Hold a bought brake caliper on the bearing housing of a robot's wheel.

- Housing: neck 72 mm in diameter with one flat 35 mm from the axis; behind it an 82 mm shoulder, against which the bracket rests.
- Seen from the wheel, with the flat to the left, the caliper sits straight below the axis: two M8 bolts 65 mm apart, on a line 83 mm from the axis.
- Bolt ends turning with the wheel pass about 10 mm outside the shoulder.
- Braking: 300 N m in either direction. The pads act about 88 mm from the axis and 15 mm outside the bracket's outer face.
- Wet, muddy and hot near the disc.
- 200 pieces yearly.

Flat sheet is enough here, because the caliper's bolts and the housing's shoulder lie in parallel planes. The bracket is cut by laser from 5 mm S355, which can be welded to the housing and leaves 5 mm to the turning bolts.

Its hole is 72.4 mm with a flat, which sets the bracket's angle. The ring round it is 82 mm in diameter, like the shoulder. Straight flanks run from there to two ears of 21 mm, each with an 8.5 mm hole and 6.2 mm of metal round it. The notch between the ears stops 68.5 mm from the axis, which leaves a 32 mm band of solid sheet beside the hole.

Braking pulls with 300/0.088 = 3.4 kN. Because the pads act 17.5 mm from the sheet's middle, the ears also feel a couple of 0.9 kN each, across the sheet. That twist is the case to test with the real caliper.

The model, in OpenSCAD:

```openscad
// Caliper bracket. A fork that points along -y; z = 0 rests on the housing's shoulder, and +z is toward the wheel.

$fn = 192;

ARM_WHEEL_D = 82;
CUT_PLAY = 0.4;
HOUSING_D = ARM_WHEEL_D;
HOUSING_END_D = 72;
HOUSING_FLAT = 35;  // the flat clocks the bracket on the housing
BRACKET_T = 5;
BRACKET_HUB_D = HOUSING_D;
EAR_REACH = 83;
EAR_SPAN = 65;
EAR_D = 21;
EAR_HOLE = 8.5;  // for an M8 caliper
NOTCH_BOTTOM = 68.5;

ear = EAR_D / 2;
hub = BRACKET_HUB_D / 2;
half = EAR_SPAN / 2;
centre = [half, -EAR_REACH];
// directions, in degrees from +x
flank = atan2(centre.y, centre.x) + 90 - asin((hub - ear) / norm(centre));
rise = EAR_REACH - NOTCH_BOTTOM;
notch_r = (half^2 + rise^2 - ear^2) / (2 * (rise + ear));
notch_centre = [0, -NOTCH_BOTTOM - notch_r];
inward = atan2(notch_centre.y - centre.y, notch_centre.x - centre.x);

function arc(c, r, start, end) =
    let (n = ceil($fn * abs(end - start) / 360))
    [for (i = [0:n]) let (a = start + (end - start) * i / n) c + r * [cos(a), sin(a)]];

// The hole for an end of the housing, with its flat toward -x.
module clocked_hole(play) {
    difference() {
        circle(d = HOUSING_END_D + play);
        translate([-HOUSING_FLAT - play / 2 - HOUSING_END_D, -HOUSING_END_D / 2])
            square(HOUSING_END_D);
    }
}

module outline() {
    // right side, from the top of the hub to the bottom of the notch
    side = concat(
        arc([0, 0], hub, 90, flank),
        arc(centre, ear, flank, inward),
        arc(notch_centre, notch_r, inward + 180, 90)
    );
    polygon(concat(
        side,
        [for (i = [len(side) - 2:-1:1]) [-side[i].x, side[i].y]]
    ));
}

linear_extrude(BRACKET_T)
    difference() {
        outline();
        clocked_hole(CUT_PLAY);
        for (x = [half, -half])
            translate([x, -EAR_REACH])
                circle(d = EAR_HOLE);
    }
```
